- Job: hold a drone's folding arm open or folded, and let it go by hand. The part slides on the hinge pin without turning, pushed down onto the arm's hub.
- Datum: the hinge axis, with z 0 at the hub's top face; mm.
- Pin: 2 diameter, through the part.
- Guide in the body: 6.2 × 9.2, corners R1.1, up to z 2.1. Above it is a bore of 6.1 for the spring, with a fixed core up to 4 across that ends at z 2.9.
- Spring: 5.4 outside, 4.2 inside. It presses 10 N at rest and 13 N when lifted by 0.5.
- Hub: radial V notches along the guide's long axis, radius 2.5 to 4.5, 0.75 deep, 0.5 wide at the bottom, 40° flanks. Each lies 0.3 past the arm's stop.
- The motor twists the arm by up to 14 mN m.
- Greased; four in each aircraft, 400,000 a year.

Acetal slides well on the hub and the guide, and at this number a moulded piece is the cheap way to get shaped lobes.

The plate is 6 × 8 mm and 1.1 mm thick. Its two long flats run in the guide with 0.1 mm a side and stop it turning. The ends stand 0.6 mm clear, which leaves room for the gate's mark.

Two lobes with 40° flanks stand 0.8 mm below the plate and reach from 2.8 to 4.0 mm radius. They dip 0.5 mm into the hub. The notches are deeper and lie past the stop, so each lobe rests on one flank and takes up the arm's play. Before friction they hold 10 N × 3.4 mm × tan 40° = 29 mN m, twice the motor's twist.

A 4.1 mm spigot centres the spring while the body is closed over it. It ends at z 2.3, so it still clears the core by 0.1 mm when the cam lifts by 0.5.

The model, in build123d:

```python
"""Hinge cam. The pin and its two flats guide it; its ends stand clear of the guide, and one carries the gate."""

import math
from build123d import *

DRAFT, ROUND_DRAFT = 0.7, 1.3
GATE_ROOM = 0.6  # left free for a gate's vestige
PLAY = 0.1
PIN_D = 2
CAM_L, CAM_W, CAM_R, CAM_T, CAM_GAP = 9, 6, 1, 1.1, 0.3
CAM_LIFT = 0.5
LOBE_ROOT = 2.8
LOBE_TIP = 0.5
LOBE_FLANK = 40
SPIGOT_D, SPIGOT_H = 4, 0.9  # on the cam; it centres the spring while the body is closed over it
CUT = Mode.SUBTRACT


def tan(degrees):
    return math.tan(math.radians(degrees))


def rect(x0, x1, y0, y1, radius=0):
    (x0, x1), (y0, y1) = sorted((x0, x1)), sorted((y0, y1))
    return [(x0, y0, radius), (x1, y0, radius), (x1, y1, radius), (x0, y1, radius)]


def outline(corners, inset=0.0, z=0.0, least=0.2):
    """A closed wire through corners (x, y, radius), moved inward by inset: one number, or one for each side. No radius shrinks under least."""
    points, count = [Vector(c[0], c[1], z) for c in corners], len(corners)
    hand = math.copysign(1, sum(points[k - 1].cross(points[k]).Z for k in range(count)))
    insets = [hand * i for i in (inset if isinstance(inset, list) else [inset] * count)]
    ways = [(points[(k + 1) % count] - points[k]).normalized() for k in range(count)]
    turns = []
    for k, corner in enumerate(corners):
        a, b = ways[k - 1], ways[k]
        turn = a.cross(b).Z
        tip = points[k] + (b * insets[k - 1] - a * insets[k]) / turn
        if len(corner) < 3 or not corner[2]:
            turns.append([tip])
            continue
        radius = max(corner[2] - math.copysign(1, turn) * (insets[k - 1] + insets[k]) / 2, least)
        half = math.acos(a.dot(b)) / 2
        turns.append([tip - a * radius * math.tan(half), tip + (b - a).normalized() * radius * (1 / math.cos(half) - 1), tip + b * radius * math.tan(half)])
    edges = []
    for k, turn in enumerate(turns):
        edges += [Edge.make_three_point_arc(*turn)] if len(turn) == 3 else []
        edges.append(Edge.make_line(turn[-1], turns[(k + 1) % count][0]))
    return Wire(edges)


def prism(corners, z0, z1, inset=0.0, draft=DRAFT, on=Plane.XY):
    """An outline drawn at z0 and extruded to z1, narrowing by the draft."""
    if not draft:
        return on * Solid.extrude(Face(outline(corners, inset, z0)), (0, 0, z1 - z0))
    return on * Solid.make_loft([outline(corners, inset, z0), outline(corners, inset + abs(z1 - z0) * tan(draft), z1)], ruled=True)


def prism_x(corners, x0, x1, inset=0.0, draft=0):
    return prism(corners, x0, x1, inset, draft, Plane.YZ)


def peg(x, y, d, z0, z1, draft=ROUND_DRAFT, on=Plane.XY):
    """A round boss or hole, d across at z0, narrowing toward z1 by the draft."""
    start, length = Plane((x, y, z0), x_dir=(1, 0, 0), z_dir=(0, 0, math.copysign(1, z1 - z0))), abs(z1 - z0)
    return on * (Solid.make_cone(d / 2, d / 2 - length * tan(draft), length, start) if draft else Solid.make_cylinder(d / 2, length, start))


def ridge(start, stop, depth):
    """A radial V across z = 0, its tip depth below."""
    run = (depth + 0.5) / tan(LOBE_FLANK)
    return prism_x([(-LOBE_TIP / 2, -depth), (LOBE_TIP / 2, -depth), (LOBE_TIP / 2 + run, 0.5), (-LOBE_TIP / 2 - run, 0.5)], start, stop)


end = CAM_L / 2 + PLAY - GATE_ROOM
with BuildPart() as cam:
    add(prism(rect(-CAM_W / 2, CAM_W / 2, -end, end, CAM_R / 2), CAM_GAP, CAM_GAP + CAM_T, draft=0))
    add([Rot(0, 0, angle) * ridge(LOBE_ROOT, end, CAM_LIFT) for angle in (90, 270)])
    add(peg(0, 0, SPIGOT_D + PLAY, CAM_GAP + CAM_T, CAM_GAP + CAM_T + SPIGOT_H, 5))
    add(peg(0, 0, PIN_D + PLAY, -1, 3, 0), mode=CUT)

result = cam.part
```
